The piston of a water-driven sewer hammer strikes with the cutting head on its front end and also turns it. Stations in mm from the piston's front end, at the rear of its stroke:

- Head: a 1:10 taper bore, 62.94 across at station 54 and narrowing forward. An M24 screw from the front reaches 30 into the piston. A radial screw with a 5.5 dog reaches in to radius 27 at station 22.
- Fixed bushes: bore 63 from 83 to 129, bore 75 from 179 to 235.
- Bronze land ring: bore 68.94, 80 outside, from 154 to 173, pressed on from the front. The water pushes it rearward with 12.9 kN.
- Bronze drive nut: body 48.94 from 178, thread M52 × 1.5 from 212, flange against the rear end at 228.
- Seal ring 75 × 64 × 4.2 on the tail.

It travels up to 21 mm, 1,000 times a minute, in gritty water at 100 bar. Loads: 25.1 kN at 157 off the axis, and 295 N m. 40 a year.

Bending governs this shaft. A blow off the axis puts 3.94 kN m on the rod at the mouth of the taper, where a solid 62.94 mm section sees 161 MPa. So nothing hollow or notched may reach station 54: the M24 hole ends at 45, and the 6 mm slot for the dog at 27.

Rod and tail are one piece, turned from tempered 420 bar. The running surfaces are induction-hardened to 52 HRC, ground and hard-chromed against the grit.

The ring's seat is 69 mm, for a press fit of 0.06 mm, and ends at the tail's shoulder. A 2 mm fillet leads from the rod up to the seat. The pocket for the nut starts at 176, behind that seat, which therefore stays solid. The tail is 74.94 mm across. Under the seal groove, 6 mm of wall remains over the M52 thread.

The part in CadQuery (millimetres):

```python
"""Piston. Piston and output rod in one, hollow behind for the helical nut.

The solid has its front end at Z = 0, with Z toward the rear. Names that end in _X count from 8 mm ahead of that end.
"""

import cadquery as cq

RUN = 0.06  # play of a shaft in a wet bronze bush; hard chrome takes 0.02 of it
RELIEF = 4  # run-out of the drive nut's thread
PITCH = {5: 0.8, 6: 1, 8: 1.25, 10: 1.5, 12: 1.75, 24: 3}  # ISO 261, coarse
HUB_END_X = 62
ROD_X, TAPER = 8, 1 / 10  # the hub sits on a taper, with no shoulder or keyway where the rod bends most
HUB_SCREW_ANGLE = 90
HUB_SCREW_X = 30
DOG_SLOT_W = 6
DOG_SLOT_R = 27
BIT_THREAD = 24
BIT_THREAD_L = 30
STROKE = 17
CUSHION = 4
PISTON_ROD_D = 63
PISTON_D = 75
GUIDE_SEAT_D = 69
ROD_FILLET = 2
STOP_X = 141
LAND_X, LAND_L = STOP_X + CUSHION + STROKE, 19  # the seat of the bronze land ring
TAIL_X, PISTON_END_X = LAND_X + LAND_L, 236
PISTON_SEAL_X, PISTON_SEAL_D, PISTON_SEAL_W = 226, 64, 4.2  # groove to ISO 7425-1
NUT_X = 186
NUT_THREAD_X = 220
NUT_D = 49
NUT_THREAD = 52


def taper(x):
    """The diameter of the head's seat at a station."""
    return PISTON_ROD_D - RUN - TAPER * (HUB_END_X - x)


ROD_THREAD_L = BIT_THREAD_L + 2 * PITCH[BIT_THREAD]
ROD_R = (PISTON_ROD_D - RUN) / 2
SEAT_R = GUIDE_SEAT_D / 2
PISTON_R = (PISTON_D - RUN) / 2

# The outside, with the seal groove
piston = (
    cq.Workplane("XZ")
    .moveTo(0, ROD_X)
    .lineTo(taper(ROD_X) / 2 - 1, ROD_X)
    .lineTo(taper(ROD_X + 1) / 2, ROD_X + 1)
    .lineTo(ROD_R, HUB_END_X)
    .lineTo(ROD_R, LAND_X - ROD_FILLET)
    .tangentArcPoint((ROD_FILLET, ROD_FILLET))
    .lineTo(SEAT_R - 0.3, LAND_X)
    .lineTo(SEAT_R, LAND_X + 0.3)
    .lineTo(SEAT_R, TAIL_X)
    .lineTo(PISTON_R - 0.3, TAIL_X)
    .lineTo(PISTON_R, TAIL_X + 0.3)
    .lineTo(PISTON_R, PISTON_SEAL_X)
    .lineTo(PISTON_SEAL_D / 2, PISTON_SEAL_X)
    .lineTo(PISTON_SEAL_D / 2, PISTON_SEAL_X + PISTON_SEAL_W)
    .lineTo(PISTON_R, PISTON_SEAL_X + PISTON_SEAL_W)
    .lineTo(PISTON_R, PISTON_END_X - 1)
    .lineTo(PISTON_R - 1, PISTON_END_X)
    .lineTo(0, PISTON_END_X)
    .close()
    .revolve(360, (0, 0, 0), (0, 1, 0))
)

# The bore from the front: the bit's thread and its tapping hole
BIT_CORE_R = (BIT_THREAD - PITCH[BIT_THREAD]) / 2
BIT_THREAD_END_X = ROD_X + ROD_THREAD_L
BIT_BORE_END_X = BIT_THREAD_END_X + 3 * PITCH[BIT_THREAD]
front_bore = (
    cq.Workplane("XZ")
    .polyline([
        (0, ROD_X),
        (BIT_THREAD / 2, ROD_X),
        (BIT_THREAD / 2, BIT_THREAD_END_X),
        (BIT_CORE_R, BIT_THREAD_END_X),
        (BIT_CORE_R, BIT_BORE_END_X),
        (0, BIT_BORE_END_X),
    ])
    .close()
    .revolve(360, (0, 0, 0), (0, 1, 0))
)

# The bore from the rear: the nut's thread, its run-out and the room for the nut
RELIEF_R = (NUT_THREAD + 0.5) / 2
rear_bore = (
    cq.Workplane("XZ")
    .polyline([
        (0, NUT_X - 2),
        (NUT_D / 2, NUT_X - 2),
        (NUT_D / 2, NUT_THREAD_X - RELIEF),
        (RELIEF_R, NUT_THREAD_X - RELIEF),
        (RELIEF_R, NUT_THREAD_X),
        (NUT_THREAD / 2, NUT_THREAD_X),
        (NUT_THREAD / 2, PISTON_END_X - 0.3),
        (NUT_THREAD / 2 + 0.3, PISTON_END_X),
        (0, PISTON_END_X),
    ])
    .close()
    .revolve(360, (0, 0, 0), (0, 1, 0))
)

# The slot for the dog of the hub screw, open at the front end
DOG_SLOT_END_X = HUB_SCREW_X + 2
dog_slot = (
    cq.Workplane("YZ", origin=(DOG_SLOT_R, 0, (ROD_X + DOG_SLOT_END_X) / 2))
    .slot2D(DOG_SLOT_END_X - ROD_X + DOG_SLOT_W, DOG_SLOT_W, 90)
    .extrude(DOG_SLOT_W)
    .rotate((0, 0, 0), (0, 0, 1), HUB_SCREW_ANGLE)
)

result = piston.cut(front_bore).cut(rear_bore).cut(dog_slot).translate((0, 0, -ROD_X))
```
